Pressing this piece with the thumb opens the whistle cap of a kettle. The datum is the middle of a bar in the cap's tail, with the cap shut. "Up" leans 3.5° back from vertical.

- Bar: 3 mm thick, 7 mm free length. It sinks 9.2 mm on a 9 mm arc about a hinge in front of it.
- Spring: coiled round the hinge, 6 mm across. Its 0.8 mm leg passes under the bar, 3.1 mm to one side of the middle.
- Guide: an 8.2 mm hole in a 1.5 mm curved steel wall, centred 34 mm up and 2 mm back. The wall rises to the rear at about 49°, so the hole's rear edge lies 36.3 mm up on the underside and 38.4 mm up on top.
- Rear wall: 6 mm behind the bar's middle when shut, 4.1 mm at mid-stroke.
- Thumb: up to 8 N in use and 80 N against the cap's stop. At least 10 mm must stand above the guide when pressed.
- Lifting the cap by hand takes the piece along. A pull must not unhook it.
- Steam at 100 °C, bare thumb.
- Yearly need: 100,000.

The thumb needs something cool and the guide something stiff, so the rod is moulded in phenolic. A 7.5 mm round stem runs in the guide with 0.7 mm of play, which lets it rock as the bar follows its arc. It reaches 59 mm up, so on its axis about 16 mm still stands proud when pressed, and 11 mm at the guide's high rear edge.

Below, the stem becomes a 4 mm blade that fits between the bar's ends. It finishes in a hook with jaws over and under the bar. The upper jaw pushes, and the lower one brings the rod along when the cap is lifted. The slot is 3.3 mm wide and opens forward. The hook's back has 3.4 mm radius, so it can only move back 2.6 mm before it meets the rear wall, less than the 3.7 mm that the 4.5 mm jaw, sloping down at 35°, reaches forward.

A lug stands 2 mm out of the stem's back, just under the guide, and stops a pull. Hook and lug lie in the parting plane, so the mould needs no slides.

The model, in CadQuery:

```python
"""Push rod."""

from math import cos, radians, sin
import cadquery as cq


def ray(length, angle):
    return cq.Vector(length * cos(radians(angle)), length * sin(radians(angle)))


BAR_D = 3
HOOK_PLAY = 0.3
ROD_D = 7.5
ROD_L = 59
ROD_EDGE = 1.8
ROD_OFFSET = 2
BLADE_T, HOOK_R, STEM_FROM = 4, 3.4, 16
HOOK_REACH, HOOK_LIP, HOOK_SLOPE = 5, 4.5, -35  # lower and upper jaw; lug and rear wall keep the bar between them
LUG_Z, LUG_OUT, LUG_H, LUG_CORNER = 34.5, 2, 5, 0.5  # a lug under the guide's rear edge takes a pull on the rod
SIDE = "XZ"

jaws = [
    ray(x, HOOK_SLOPE) + ray(y, HOOK_SLOPE + 90)
    for x, y in ((0, -HOOK_R), (HOOK_REACH, -HOOK_R), (HOOK_REACH, 0), (HOOK_LIP, 0), (HOOK_LIP, HOOK_R - 1))
]
top = STEM_FROM + 2 * HOOK_R

# a hook over and under the cap's bar; it opens toward the hinge, and the rear wall keeps it on
hook = (
    cq.Workplane(SIDE)
    .moveTo(-HOOK_R, 0)
    .threePointArc(ray(HOOK_R, 180 + (90 + HOOK_SLOPE) / 2), jaws[0])
    .polyline([*jaws[1:], (1, top), (-HOOK_R, top)], includeCurrent=True)
    .close()
    .extrude(BLADE_T / 2, both=True)
)
slot = (
    cq.Workplane(SIDE)
    .pushPoints([ray(HOOK_REACH, HOOK_SLOPE)])
    .slot2D(2 * HOOK_REACH + BAR_D + HOOK_PLAY, BAR_D + HOOK_PLAY, HOOK_SLOPE)
    .extrude(BLADE_T, both=True)
)

# the lug, clear of the guide's wall while the cap is shut
lug_l = ROD_D / 2 + LUG_OUT
lug = (
    cq.Workplane(SIDE)
    .moveTo(-ROD_OFFSET - lug_l / 2, LUG_Z - LUG_H / 2)
    .rect(lug_l, LUG_H)
    .extrude(BLADE_T / 2, both=True)
    .edges("|Y")
    .fillet(LUG_CORNER)
)

stem = (
    cq.Workplane("XY", origin=(-ROD_OFFSET, 0, STEM_FROM))
    .circle(ROD_D / 2)
    .extrude(ROD_L - STEM_FROM)
    .edges("%CIRCLE")
    .fillet(ROD_EDGE)
)

result = hook.cut(slot).union(stem).union(lug)
```
